- Job: keep dirt out of an air cylinder's ports from the test bench until the pipes go on.
- Port: G1/2 thread, crests 19 across, 20 deep, opening in a flat milled face.
- It is pushed in by hand and pulled out by hand, with no tool. It must not drop inside or leave shavings in the thread.
- It seals against dust only; there is no pressure.
- Quantity 24,000 a year, used once.
- Storage and transport between -10 and 60 °C.

Screwing a plug in and out costs time at both ends, so this one wedges. Its outside tapers from 18.6 at the tip to 19.4 under the flange over 10 mm. It enters the 19 mm crests freely and tightens about halfway down.

LDPE is soft enough to give at the crests without shaving, and cheap to mould. The plug is a hollow cup with walls of about 1.4 and a 1.2 floor, so it can flex inward and cools evenly.

A flange 26 across and 1.2 thick stands on the milled face. It covers the thread's mouth, stops the plug from going in and gives fingernails an edge to pull. The mould parts under the flange, and the taper frees the plug from it.

The model, in OpenSCAD:

```openscad
// Port plug.

$fn = 96;

port_drill = 19;
plug_flange = 26;
plug_t = 1.2;
plug_bore = 16.5;
plug_depth = 8.8;
plug_tip_d = port_drill - 0.4;  // wedges in the crests of G1/2
plug_d = port_drill + 0.4;
plug_l = plug_depth + plug_t;

// A solid of revolution about z, from the corners [diameter, z] of its section.
module turned(outline) {
    rotate_extrude()
        polygon([for (p = outline) [p[0] / 2, p[1]]]);
}

turned([
    [0, -plug_l],
    [plug_tip_d, -plug_l],
    [plug_d, 0],
    [plug_flange, 0],
    [plug_flange, plug_t],
    [plug_bore + 1, plug_t],
    [plug_bore, plug_t - 0.5],
    [plug_bore - 0.5, 0.5 - plug_depth],
    [plug_bore - 1.5, -plug_depth],
    [0, -plug_depth]
]);
```
